Toward the ends of a rover's sail two rods run along the cloth's edge. A small spacer is needed there that can be added after the rods have been sprung and glued into their hubs.

- Mates with two 4 mm carbon rods, 54 mm apart, gently curved. Their ends are no longer free.
- The sail lies in the plane midway between the rods, and its edge is 16 mm to one side of them.
- A 2.5 × 1 mm cable tie, legs 6 mm apart inside, pulls the spacer toward the sail. The share of the wind load is about 3 N.
- It must not slide along the rods.
- Outdoors in desert sun; low mass.
- Make 40 a year.

The rods' ends are captive, so closed holes are out and the bar has to go on from the side. It has an open hook over each rod, with its opening toward the sail. The tie then pulls the bar on to the rods and not off them.

Each hook is a 4.3 mm bore with a 4.2 mm opening, so a 4 mm rod enters without force. Glue in the bore stops it sliding. The hooks are 10 mm long, against 6 mm for the bar between them, to give the glue more length.

The bar is 64 mm long and 8 mm high with round ends, which leaves at least 1.65 mm of material behind each rod. For 3 N that is ample. Two slots of 1.8 × 3.2 mm hold the tie in the middle.

PA12 from powder suits it: tough in thin sections, and free of tooling.

The part in CadQuery (millimetres):

```python
"""Cross bar."""

import cadquery as cq

FRAME_ROD_D = 4
GLUE_PLAY = 0.3
FRAME_ROD_BORE = FRAME_ROD_D + GLUE_PLAY
TRUSS_W = 54
BAR_W = 64
BAR_H = 8
BAR_T = 6
BAR_EYE_L = 10
TIE_W = 2.5
TIE_T = 1
TIE_SPAN = 6


def tie_slots():
    return (
        cq.Workplane("XY")
        .pushPoints([(s * (TIE_SPAN + TIE_T + 0.6) / 2, 0) for s in (-1, 1)])
        .box(TIE_T + 0.8, TIE_W + 0.7, BAR_H)
    )


eyes = [(s * TRUSS_W / 2, 0) for s in (-1, 1)]

bar = (
    cq.Workplane("XZ")
    .slot2D(BAR_W, BAR_H)
    .extrude(BAR_T / 2, both=True)
    .pushPoints(eyes)
    .circle(BAR_H / 2 - 0.2)
    .extrude(BAR_EYE_L / 2, both=True)
    .pushPoints(eyes)
    .circle(FRAME_ROD_BORE / 2)
    .extrude(BAR_EYE_L / 2, both=True, combine="cut")
)
# open toward the sail, whose tie pulls the bar on to the rods
mouths = (
    cq.Workplane("XY", origin=(0, 0, -BAR_H))
    .pushPoints(eyes)
    .box(FRAME_ROD_BORE - 0.1, BAR_EYE_L, BAR_H, centered=(True, True, False))
)
bar = bar.cut(mouths).cut(tie_slots())

result = bar
```
